At the end of a robot's waist travel, one pin on the turning column runs into a hard lever on the fixed base. Please design that pin; we need 500 a year.

It sits upright in an iron boss, 320 mm from the waist axis. The boss is bored 65 H7 over its full 80 mm, with an 80 mm spot face on top, and the pin goes in from above. Below the boss the lever is laid out for a contact diameter of 60 mm. It touches the pin 33 mm below the boss when its buffer is first met and 66 mm below when the buffer is fully crushed.

The drive's peak torque of 9,000 N·m gives 28 kN at the first point. A full-speed crash gives an estimated 200 kN at the second with a normal bag, and 330 kN with the rated load. The pin must not drop out, and is inspected after a crash. Dust and water reach it.

The load is bending at the boss's lower face, so I want a tough steel and a full round section there. The pin is turned from 42CrMo4, quenched and tempered, and ground on both steps.

The upper step is 65.06 mm, pressed into the boss over its whole 80 mm. The lower step is 60 mm and hangs 82 mm below, so it passes the bore freely on the way in and still covers the lever's lowest contact by 16 mm. A head 74 mm across and 6 mm thick rests on the spot face and keeps the pin from dropping through.

In normal use 28 kN × 33 mm gives 0.9 kN·m, only 44 MPa. A crash with a bag gives 200 kN × 66 mm = 13.2 kN·m, or about 620 MPa. With the rated load it is about 1,030 MPa, where the pin bends but stays in place. It is then replaced.

The lower step meets the shoulder right at the boss's lower face. With a sharp corner the pin may crack there in a crash instead of bending, so the corner has a 2 mm radius. The shoulder is 2.2 mm wide, and the radius lies below the bore and clear of the lever. The stress at its surface is still about twice the plain bending stress: some 90 MPa in normal use, while in a crash the tough steel yields there first.

CAD program (build123d, mm):

```python
"""Stop pin."""

from collections import namedtuple
from build123d import *

Pin = namedtuple("Pin", "grip length lead")
STOP_PIN = Pin(80, 162, 2)
STOP_PIN_D = 65
STOP_PIN_NOSE = 60
STOP_PIN_HEAD = 74
STOP_PIN_ROOT = 2  # radius between nose and shoulder, just below the boss, where the bending peaks
PIN_HEAD_T = 6
HERE = Location()


def outline(points):
    """A face through corners (x, y) or (x, y, radius)."""
    face = Face(Wire.make_polygon([p[:2] for p in points]))
    for x, y, radius in (p for p in points if len(p) > 2 and p[2]):
        face = face.fillet_2d(radius, [face.vertices().sort_by_distance((x, y, 0))[0]])
    return face


def turn(points, at=HERE, mode=Mode.ADD, arc=360):
    """Revolves a profile of (radius, z) about the z of at."""
    revolve(outline(points).moved(at * Rot(90, 0, 0)), Axis(at), arc, mode=mode)


STOP_PIN_PRESS = 0.06


def stop_pin_shank(size, stock=0):
    """From the tip to the head, as (radius, z). z = 0 is the boss's spot face, and the boss's lower face is at -size.grip. The thick part is pressed in."""
    nose, body = (STOP_PIN_NOSE + STOP_PIN_PRESS) / 2, (STOP_PIN_D + STOP_PIN_PRESS) / 2
    return [(nose - size.lead, -size.length), (nose + stock, 2 + 2 * stock / size.lead - size.length), (nose + stock, -size.grip, STOP_PIN_ROOT - stock), (body - 0.3, -size.grip), (body + stock, 1 + 2 * stock - size.grip),
            (body + stock, 0), (STOP_PIN_HEAD / 2, 0)]


size = STOP_PIN

with BuildPart() as pin:
    turn([(0, -size.length), *stop_pin_shank(size), (STOP_PIN_HEAD / 2, PIN_HEAD_T), (0, PIN_HEAD_T)])

result = pin.part
```
